A suction frame hangs from a central post, and the operator steers it by a handle beyond its long side. Your part carries the handle out from the frame.

Distances are from the post's axis. A rail of the frame has its outer face at 320 mm. The plate that carries the handle's hinge has its back at 660 mm. Above, an 8 mm steel tongue, 60 mm wide, runs out to 640 mm; the top of an aluminium cross bar lies 40 mm below its underside and ends at 550 mm. At 440 mm an M6 screw passes down through tongue and beam into the bar, and the beam must not be crushed by it.

Someone may lean on the handle with 250 N, up to 1,043 mm from the post, where its far end lies when it is set level.

Rectangular steel tube suits this: it is stiff against both the downward load and a sideways shove, and it comes ready to saw. At 40 mm high it fills the space between tongue and cross bar. At 50 mm wide it leaves a 5 mm ledge under each side of the tongue for a weld. S235 welds to the tongue and to the hinge plate.

The length is 338 mm, from 322 mm, just clear of the rail, to the hinge plate at 660 mm.

At 440 mm, a 12.3 mm hole goes through top and bottom for a sleeve that takes the screw's clamping force past the thin walls. This is also the section to check. The moment is 250 N x 0.603 m = 151 N·m. With 2 mm walls, less the hole, the tube has about 3,300 mm³, so it carries 46 MPa even if the tongue gave no help.

CAD program (FreeCAD, mm):

```python
"""Handle beam, drawn along z from the post's axis, with y up."""

import FreeCAD as App
import Part
from FreeCAD import Vector

WELD_PLAY = 0.3  # a cut hole round a piece that is welded in
BRACE_R = 4
BEAM_W, BEAM_WALL, BEAM_FROM, BEAM_TO, BEAM_SCREW = 50, 2, 322, 660, 440
BEAM_SLEEVE_D = 12
PROFILE = 40
Y = Vector(0, 1, 0)


def rounded_bar(w, h, radius, length):
    bar = Part.makeBox(w, h, length, Vector(-w / 2, -h / 2, 0))
    corners = [e for e in bar.Edges if abs(e.tangentAt(e.FirstParameter).z) > 0.99]
    return bar.makeFillet(radius, corners)


def box_section(w, h, wall, radius, length):
    outer = rounded_bar(w, h, radius, length)
    inner = rounded_bar(w - 2 * wall, h - 2 * wall, radius - wall, length)
    return outer.cut(inner)


beam = box_section(BEAM_W, PROFILE, BEAM_WALL, BRACE_R, BEAM_TO - BEAM_FROM)
beam.translate(Vector(0, 0, BEAM_FROM))
hole = Part.makeCylinder((BEAM_SLEEVE_D + WELD_PLAY) / 2, PROFILE + 2, Vector(0, -PROFILE / 2 - 1, BEAM_SCREW), Y)
beam = beam.cut(hole)

result = beam
Part.show(result)
```
